Please design the hull's lid, which carries all the equipment above it. We need 2 a year, for outdoor use in rain.

Datum: hull centre, x rearward, y across.
- Hull flange: 420 × 310 outside, 20 wide, topped by a foam seal. M5 threads at x = ±66 and ±198, y = ±146.5; at (−200, 0); at (200, ±120).
- Two rails, 50.8 wide, on top at y = ±197.5, M6 threads at x = ±62 and ±185. Each can press down with 113 N at its front thread.
- Motor screws, M4: x = −165 and −131, y = ±182.5.
- Battery, 105 × 90, lifts out at (−120, 0).
- Housings with M5 screws on 120 squares centred at (±120, 0). The rear one is 216 wide and ends at x = 228.
- Cable holders, M5: (0, 30), (−110, 78), (−110, 116).
- Cable seal, 26: (38, 0). Aerial, M8: (−115, −125). Receiver, M4: (−172, 120), its 6.5 grommet at (−172, 76).

The lid has to stay flat on a soft seal and carry rails that lie outboard of the hull. One flat plate of 3.42 mm 5052 does both. It is laser cut and powder coated, with no bends.

A rail's 113 N acts 51 mm outboard of the hull screws. Spread over a 100 mm strip, that is 5,760 N mm on 195 mm³, or 30 MPa.

The plate is 430 mm wide, so the rails bear on it over most of their width. Behind x = 212 it narrows to a tail that ends at x = 254 and supports the rear housing to its end.

The battery opening is 111 × 96 mm, 3 mm clear all round, with 8 mm corners. Eleven 7 mm holes take closed M5 rivet nuts, which give the housings and cable holders full threads in thin plate. Their closed ends stop water coming through the threads, but it can still creep in round the nuts, so each nut must be set in sealant. The M5 and M6 screws have 5.5 and 6.6 mm clearance holes.

The part in CadQuery (millimetres):

```python
"""Deck."""

import cadquery as cq

DECK_T = 3.42
CLEAR = {3: 3.4, 4: 4.5, 5: 5.5, 6: 6.6, 8: 8.5, 16: 17}  # clearance holes by thread
RIVET_NUT = {5: (7, 16), 6: (9, 18)}  # hole and length by thread
HULL_X = 210
DECK_X = 212
DECK_Y = 215
DECK_TAIL = [(212, 165), (254, 128)]
RIM_W = 20
END_SCREW_X, REAR_SCREW_Y = HULL_X - RIM_W / 2, 120  # the deck's short sides are screwed ahead of the hatch and beside the enclosure
DECK_SCREWS = [(x, s * 146.5) for x in (-198, -66, 66, 198) for s in (-1, 1)] + [(-END_SCREW_X, 0)] + [(END_SCREW_X, s * REAR_SCREW_Y) for s in (-1, 1)]
DECK_GRID = 120  # M5 payload holes on squares of this size
CONTROLLER_SCREWS = [(-DECK_GRID * k, s * DECK_GRID / 2) for k in (0.5, 1.5) for s in (-1, 1)]
ENCLOSURE_SCREWS = [(-x, y) for x, y in CONTROLLER_SCREWS]
HATCH_WAY = (111, 96)
BUNDLE_AT = (-16, 30)
BUNDLE_FOOT = 16
STAND_AT = (-120, 97)
STAND_LUGS = [(10, -19), (10, 19)]
STAND_SCREWS = [(STAND_AT[0] + x, STAND_AT[1] + y) for x, y in STAND_LUGS]
BUNDLE_SCREW = (BUNDLE_AT[0] + BUNDLE_FOOT, BUNDLE_AT[1])
DECK_NUTS = CONTROLLER_SCREWS + ENCLOSURE_SCREWS + [BUNDLE_SCREW] + STAND_SCREWS
DECK_WAY = (38, 0)
DECK_WAY_D = 26
AERIAL_AT = (-115, -125)
RECEIVER_AT, RECEIVER_WAY = (-172, 120), (-172, 76)
BATTERY_X = -DECK_GRID
RAIL_Y = 197.5
RAIL_BOLTS_X = (-185, -62, 62, 185)
GUIDE_Y = 182.5
STEPPER_X = -148
BLOCK_SCREWS = [(-17, 0), (17, 0)]


def mirrored(half):
    return [*half, *((x, -y) for x, y in reversed(half))]


hatch = cq.Sketch().rect(*HATCH_WAY).vertices().fillet(8)

result = (
    cq.Workplane("XY")
    .polyline(mirrored([(-DECK_X, DECK_Y), (DECK_X, DECK_Y), *DECK_TAIL]))
    .close()
    .extrude(DECK_T)
    .edges("|Z")
    .fillet(8)
    .faces(">Z")
    .workplane(origin=(0, 0, 0))
    .pushPoints(DECK_SCREWS)
    .hole(CLEAR[5])
    .pushPoints([(x, s * RAIL_Y) for x in RAIL_BOLTS_X for s in (-1, 1)])
    .hole(CLEAR[6])
    .pushPoints(DECK_NUTS)
    .hole(RIVET_NUT[5][0])
    .pushPoints([(STEPPER_X + x, s * GUIDE_Y) for x, _ in BLOCK_SCREWS for s in (-1, 1)])
    .hole(CLEAR[4])
    .pushPoints([(BATTERY_X, 0)])
    .placeSketch(hatch)
    .cutThruAll()
    .pushPoints([DECK_WAY])
    .hole(DECK_WAY_D)
    .pushPoints([AERIAL_AT])
    .hole(CLEAR[8])
    .pushPoints([RECEIVER_AT])
    .hole(CLEAR[4])
    .pushPoints([RECEIVER_WAY])
    .hole(CLEAR[6])
)
```
